- The strut end of a turnbuckle that sets the hip angle of a child's brace.
- Datum: the centre of the ball on which it turns; distances run along the turnbuckle.
- The ball is 6.45 mm across. It sits in a gap 6.2 mm wide between a 10 mm flange and a screw head, and the part must be able to rock by 0.1 rad.
- A flat plate lies 3.9 mm behind the ball's centre. Its upright edge is 9 mm away, and the turnbuckle crosses it at 11 to 23 degrees above level.
- The barrel has a right-hand M6 thread, 23 mm deep. Its face stands 18.7 to 27.5 mm from the datum, with a 3 mm jam nut before it.
- Load: 465 N, push or pull.
- 200 a year, for use in sweat and rain.

It is a short rod with an eye, so I turn it from 10 mm of 303 stainless, which cuts freely and stands sweat, then mill the flats and ream the bore.

The eye is 5 mm thick in the 6.2 mm gap, which leaves room to rock, and its 6.5 mm bore runs on the ball with 0.05 mm of play. The flats reach 12.5 mm from the ball's centre, where the full round begins. Flats of 11.5 mm would clear the plate's edge only while the part lies parallel to the plate: rocked 0.1 rad towards it at 23 degrees, the round would come to 8.65 mm from the datum, 0.35 mm inside the plate's edge, and strike it. With 12.5 mm, the round's nearest corner in the plane of the plate's face then lies 12.17 mm along the turnbuckle and 4.23 mm above its middle. That is 12.17 cos 23° - 4.23 sin 23° = 9.55 mm out, 0.55 mm clear of the edge.

The shoulder ends at 14 mm, leaving 1.7 mm before the jam nut at the shortest setting. The M6 thread runs from 16 to 38 mm, so nearly 10 mm is still engaged at the longest setting and it never reaches the bottom of the barrel's thread at the shortest.

The weakest section is beside the bore, where 15.3 mm² is left: 465 / 15.3 = 30 MPa. The 4.6 mm undercut behind the thread sees 28 MPa.

The part in build123d (millimetres):

```python
"""Inner eye."""

from build123d import *

LEAD_IN = 0.5
EYE_D, EYE_T, EYE_END, EYE_BORE = 10, 5, 6, 6.5
INNER_EYE = (12.5, 14, 38)  # from the ball's centre: end of the flats, which clear the plate's edge as the eye rocks; shoulder; end of the thread
HIGH = (Align.CENTER, Align.CENTER, Align.MAX)


def eye_profile(sizes):
    """(radius, z) from the ball end to the thread's tip."""
    _, shoulder, tip = sizes
    return [(EYE_D / 2, EYE_D / 2 - EYE_END), (EYE_D / 2, shoulder - LEAD_IN), (EYE_D / 2 - LEAD_IN, shoulder), (2.3, shoulder), (2.3, shoulder + 2), (3, shoulder + 2), (3, tip - 0.7), (2.3, tip)]


sizes = INNER_EYE

profile = eye_profile(sizes)
with BuildPart() as part:
    with BuildSketch(Plane.XZ):
        with BuildLine():
            Polyline(*profile, (0, sizes[2]), (0, -EYE_END))
            TangentArc((0, -EYE_END), profile[0], tangent=(1, 0))
        make_face()
    revolve(axis=Axis.Z)
    with Locations(*[(way * (EYE_T + EYE_D) / 2, 0, sizes[0]) for way in (-1, 1)]):
        Box(EYE_D, 2 * EYE_D, sizes[0] + EYE_D, align=HIGH, mode=Mode.SUBTRACT)
    Cylinder(EYE_BORE / 2, EYE_D, rotation=(0, 90, 0), mode=Mode.SUBTRACT)

result = part.part
```
